A disposable comb hangs under a flat backing plate, gripped along both long edges. This is the left grip. Datum: the middle of the plate's underside, x right, y back.

- Comb flange: 2 thick, edge at x −42.74.
- Backing plate edge, where the grip stops when shut: x −43.1.
- It turns on an 8 mm shaft along y, axis at x −47, z 6. The shaft's flat lies at x −43.71, with M2.5 threads at y ±48.
- A spring pulls it toward the other side with 5 N, at y 68.2, z −13.
- A fixed bar fills y 64.2 to 72.2, z −4 to 10.
- It opens 29° and must hold the flange with at least 15 N.
- Splashed with buffers and ethanol. 400 a year.

Between the shaft's flat and the backing plate's edge there is 0.61 mm, so the jaw is 0.61 stainless sheet, laser cut and bent once. Stainless stands up to the buffers.

The web screws to the flat. Along its lower edge an 84 mm lip turns inward and reaches 1.5 mm under the flange. Its upper face is 2.05 below the plate, so a 2 mm flange slips in with 0.05 to spare.

The spring acts 19 mm below the pivot and the lip about 5 mm beside it, so the flange must pull with 5 x 19 / 5 = 19 N before the jaw gives. Spread over 84 mm, that barely bends the thin lip.

At the back a tail drops below z −5, passes under the fixed bar and ends in a 1.6 hole for the spring's hook. The long lip supports the flange along most of its edge, where two short hooks would let it sag between them.

CAD program (FreeCAD, mm):

```python
"""Left jaw."""

import math

import FreeCAD as App
import Part
from FreeCAD import Vector

THIN = 0.61
BAR_Y = 68.2
BAR_W = 8
BAR_LOW = -4
PIVOT = (47, 6)
WEB_X = 43.1
HOOK_Y = 42
JAW_SCREW_Y = 48
TAIL_HOLE_Z = -13
RIGHT = Vector(1, 0, 0)
SIDES = (1, -1)


def bent(tip, back, low, t):
    """The section of a sheet t thick that runs from the tip along low and bends up to back; the inside radius is t."""
    x, z = back - 2 * t, low + 2 * t  # centre of the bend
    c = math.sqrt(0.5)

    def at(px, pz):
        return Vector(px, -HOOK_Y, pz)

    return Part.Face(Part.Wire([
        Part.LineSegment(at(tip, low), at(x, low)).toShape(),
        Part.Arc(at(x, low), at(x + 2 * t * c, z - 2 * t * c), at(back, z)).toShape(),
        Part.LineSegment(at(back, z), at(back - t, z)).toShape(),
        Part.Arc(at(back - t, z), at(x + t * c, z - t * c), at(x, low + t)).toShape(),
        Part.LineSegment(at(x, low + t), at(tip, low + t)).toShape(),
        Part.LineSegment(at(tip, low + t), at(tip, low)).toShape(),
    ]))


SHAFT_L = BAR_Y - BAR_W / 2 - 0.1


def make_right_jaw():
    """Its hook lies under the comb's flange; a spring on its tail shuts it and holds the flange to the backing plate with 19 N, or 38 N together with the opposite jaw"""
    back, hook, top, tail = WEB_X + THIN, -2.05 - THIN, PIVOT[1] + 3.5, TAIL_HOLE_Z - 2.5
    outline = [(-52, hook + 2 * THIN), (HOOK_Y + 1.5, hook + 2 * THIN), (HOOK_Y + 1.5, BAR_LOW - 1), (SHAFT_L - 6, tail), (BAR_Y + 3, tail), (BAR_Y + 3, BAR_LOW - 1),
               (SHAFT_L - 1, BAR_LOW - 1), (SHAFT_L - 1, top), (-52, top)]
    points = [Vector(WEB_X, y, z) for y, z in outline]
    web = Part.Face(Part.makePolygon(points + points[:1])).extrude(RIGHT * THIN)
    holes = [Part.makeCylinder(2.7 / 2, THIN + 2, Vector(WEB_X - 1, s * JAW_SCREW_Y, PIVOT[1]), RIGHT) for s in SIDES]
    holes.append(Part.makeCylinder(0.8, THIN + 2, Vector(WEB_X - 1, BAR_Y, TAIL_HOLE_Z), RIGHT))
    web = web.cut(holes)
    flange = bent(back - 2.5, back, hook, THIN).extrude(Vector(0, 2 * HOOK_Y, 0))
    return web.fuse(flange).removeSplitter()


result = make_right_jaw().mirror(Vector(0, 0, 0), RIGHT)
Part.show(result)
```
